- Left outer wall of the lower cabinet of a floor-standing laboratory oven. It helps carry the heated chamber above and hangs the pump-bay door.
- Datum, mm: x inward from the outer face, y back from the oven's front, z up from the floor.
- Base rim: outer face x 1.5, y 60 to 666, z 77 to 95.
- Deck: side face x 1.5, z 774.5 to 818.5; M4 thread at y 82, z 786.
- Upper shell: stands at z 820; screws at x 15, y 175, 400, 625. A trim cover fills z 818.5 to 820 back to y 85.
- Rear cover: seats at y 667.5; screws x 15, z 120, 440, 760.
- Control bulkhead: seats at y 60; screws x 41, z 675, 730, 785.
- Door hinges: outer face; screws y 77, z 152, 188, 532, 568.
- A 300 wide pump enters in front, short of x 427.
- Load: 1.2 kN downward. Wiped with ethanol. 300 a year.

This wall is a post as well as a skin. It is 1.5 mm DC01, laser cut, folded, and powder coated after welding to base and deck.

The load gives only 1,200 / (607 x 1.5) = 1.3 MPa. But a flat sheet hinged at base and deck, 680 mm apart, would buckle near 0.8 MPa, so both upright edges are folded inward.

The front flange is 52 mm wide. That puts 11 mm of metal beyond the bulkhead's screws and still leaves a 375 mm opening for the pump. The rear flange needs only 22 mm for the cover's screws. Both start at z 100. The front one thereby clears the base's rim, which stands in the same plane, by 5 mm.

A 22 mm top flange lies on the deck, under the upper shell, with clearance holes for the shell's screws. It starts at y 87, 2 mm behind the trim cover. Hinges, rear cover and bulkhead take tapping screws in 3.3 mm holes, so the sheet needs no nuts.

The model, in OpenSCAD:

```openscad
// Left side. Here x is measured from the oven's middle, so the outer face,
// the brief's x 0, stands at x = -335; y and z are the brief's.

$fn = 96;

HALF = 335;
DEPTH = 669;
T = 1.5;
BACK = DEPTH - T;
FLANGE = 22;
FLANGE_SCREW = HALF - 15;
PILOT = 3.3;
CLEAR = 4.8;
BASE_Z = 77;
WAIST = 820;
SIDE_Y = 60;
FRAME_Y = 85;
BAY_DEPTH = 54;
BAY_HINGE_Z = [170, 550];
BAY_HINGE_HOLE_Y = 20;
BAY_HINGE_HOLE_Z = [-18, 18];
STRIP_Z = 730;
EAR_X = 294;
EAR_Z = 55;

x = [-HALF, 11 - EAR_X];
post_from = BASE_Z + 23;
post_length = WAIST - 8 - post_from;
top_from = FRAME_Y + 2;
top_length = BACK - 10 - top_from;
eps = 0.01;

function arc(r, from, to, steps = 24) =
    [for (i = [0 : steps]) let (a = from + (to - from) * i / steps)
        [2 * T + r * cos(a), 2 * T + r * sin(a)]];

// Bent edge: the web runs along y, the flange along x; the inside radius is T.
module flange(leg, length) {
    linear_extrude(length)
        polygon(concat(
            [[0, 3 * T]], arc(2 * T, 180, 270),
            [[leg, 0], [leg, T]], arc(T, 270, 180),
            [[T, 3 * T]]));
}

// Room for the bend in the web, with a relief at each end.
module bend_cut(length) {
    translate([-eps, -eps, -T])
        cube([T + 2 * eps, 2 * T + eps, length + 2 * T]);
    for (z = [-T, length])  // bend reliefs
        translate([-eps, -eps, z])
            cube([T + 2 * eps, 3 * T + eps, T]);
}

module at_front() {
    translate([x[0], SIDE_Y, post_from]) children();
}

module at_back() {
    translate([x[0], BACK, post_from]) mirror([0, 1, 0]) children();
}

module at_top() {
    translate([x[0], top_from, WAIST]) rotate([-90, 0, 0]) children();
}

module folded() {
    difference() {
        translate([x[0], SIDE_Y, BASE_Z])
            cube([T, BACK - SIDE_Y, WAIST - BASE_Z]);
        at_front() bend_cut(post_length);
        at_back() bend_cut(post_length);
        at_top() bend_cut(top_length);
    }
    at_front() flange(x[1] - x[0], post_length);
    at_back() flange(FLANGE, post_length);
    at_top() flange(FLANGE, top_length);
}

module hole(p, d, turn = [0, 0, 0]) {
    translate(p) rotate(turn) cylinder(d = d, h = 10, center = true);
}

difference() {
    folded();

    // shell screws
    for (y = [175, 400, 625])
        hole([-FLANGE_SCREW, y, WAIST], CLEAR);

    // deck screw
    hole([-HALF, 82, 786], CLEAR, [0, 90, 0]);

    // lower cover
    for (z = [120, 440, 760])
        hole([-FLANGE_SCREW, BACK, z], PILOT, [90, 0, 0]);

    // bulkhead and end caps
    for (z = [-EAR_Z, 0, EAR_Z])
        hole([-EAR_X, SIDE_Y, STRIP_Z + z], PILOT, [90, 0, 0]);

    // bay side leaves
    for (h = BAY_HINGE_Z, z = BAY_HINGE_HOLE_Z)
        hole([-HALF, (BAY_DEPTH + SIDE_Y) / 2 + BAY_HINGE_HOLE_Y, h + z], PILOT, [0, 90, 0]);
}
```
